- Drives the belt of a robot's last axis from a small servo motor.
- Datum: the motor's face, z along its shaft.
- Shaft: 8 mm, reaching to z = 25, with a flat 3.5 from its axis from z = 4 on.
- A mounting plate covers z = 0 to 4; a cover lies at z = 26.5.
- Belt: HTD, 3 mm pitch, 9 mm wide, running between z = 14 and 24 to a pulley with 72 teeth. The ratio is 4 to 1.
- The other pulley keeps the belt from leaving on the side away from the motor; this one must do so on the motor's side.
- Torque 0.48 N m rated, 0.8 N m peak, in both directions, up to 6,000 rpm.
- Must come off the shaft for a motor change.
- Yearly need: 400.

A quarter of 72 gives 18 teeth, with a pitch diameter of 17.2 mm. At peak torque the belt pulls 0.8 / 0.0086 = 93 N. That is light work for 6061-T6, which also keeps the inertia on the motor low. The pulley is turned from bar and its grooves are milled, so no special tool is needed at this volume.

Under the grooves only 2.9 mm of metal is left round the bore, too little for a set screw's thread. A hub 18 mm across therefore extends toward the motor, down to z = 5.5, which clears the mounting plate by 1.5 mm. Its wall is 5 mm thick and takes an M4 set screw at z = 9 that presses on the shaft's flat.

The toothed part is 10 mm wide for the 9 mm belt. A flange 22 mm across and 1.2 mm thick stands on the motor's side only, so the belt can be slipped on from the open end.

The part in CadQuery (millimetres):

```python
"""Motor pulley A6."""

import math
import cadquery as cq

TEETH, PITCH, WIDTH = 18, 3, 10
DEPTH, BOTTOM, FLANK, TIP = 1.28, 1, 9, 0.25  # ISO 13050, H profile: the radii at bottom and tip, and the flank's flare in degrees
DECK_Y = 110
TEETH_AT = 124  # where the belt's teeth begin
SHAFT = 8


def polar(r, angle, centre=(0, 0)):
    return (centre[0] + r * math.cos(math.radians(angle)), centre[1] + r * math.sin(math.radians(angle)))


r = TEETH * PITCH / 2 / math.pi - 0.38  # Outside radius of an HTD pulley


def groove_side():
    """One side of the groove that lies on the x axis: the centres of its bottom and of its tip's rounding, and the direction across its flank."""
    bottom = (r - DEPTH + BOTTOM, 0)
    start, along = polar(BOTTOM + TIP, -FLANK - 90, bottom), polar(1, -FLANK)
    ahead = start[0] * along[0] + start[1] * along[1]
    flank = math.sqrt(ahead ** 2 + (r - TIP) ** 2 - math.hypot(*start) ** 2) - ahead
    return bottom, polar(flank, -FLANK, start), -FLANK - 90


def grooved(blank, level):
    """Cuts the grooves: each has a round bottom, flared flanks and rounded tips."""
    bottom, tip, normal = groove_side()
    outward = math.degrees(math.atan2(tip[1], tip[0]))
    side = [
        polar(BOTTOM, normal, bottom),
        *[polar(TIP, angle, tip) for angle in (normal + 180, (normal + 180 + outward) / 2, outward)],
        polar(r + 1, outward),
    ]
    other = [(u, -v) for u, v in side]
    gap = (
        cq.Workplane("XY", origin=(0, 0, level))
        .moveTo(*side[0])
        .lineTo(*side[1])
        .threePointArc(side[2], side[3])
        .lineTo(*side[4])
        .lineTo(*other[4])
        .lineTo(*other[3])
        .threePointArc(other[2], other[1])
        .lineTo(*other[0])
        .threePointArc(polar(BOTTOM, 180, bottom), side[0])
        .close()
        .extrude(WIDTH)
    )
    wheel = blank
    for k in range(TEETH):
        wheel = wheel.cut(gap.rotate((0, 0, 0), (0, 0, 1), k * 360 / TEETH))
    return wheel


SET_SCREW_LEVEL, SET_SCREW_D = 9, 4

bore, start = SHAFT / 2, TEETH_AT - DECK_Y  # from the motor's face
hub, rim, low = bore + 5, round(r) + 3, start - 8.5
top = start + WIDTH

blank = (
    cq.Workplane("XZ")
    .polyline([
        (bore, low + 0.3),
        (bore + 0.3, low),
        (hub - 0.5, low),
        (hub, low + 0.5),
        (hub, start - 1.2),
        (rim, start - 1.2),
        (rim, start),
        (r, start),
        (r, top),
        (bore + 0.3, top),
        (bore, top - 0.3),
    ])
    .close()
    .revolve(360, (0, 0, 0), (0, 1, 0))
)

# set screw
screw = cq.Workplane("YZ", origin=(0, 0, SET_SCREW_LEVEL)).circle(SET_SCREW_D / 2).extrude(hub)

result = grooved(blank.cut(screw), start)
```
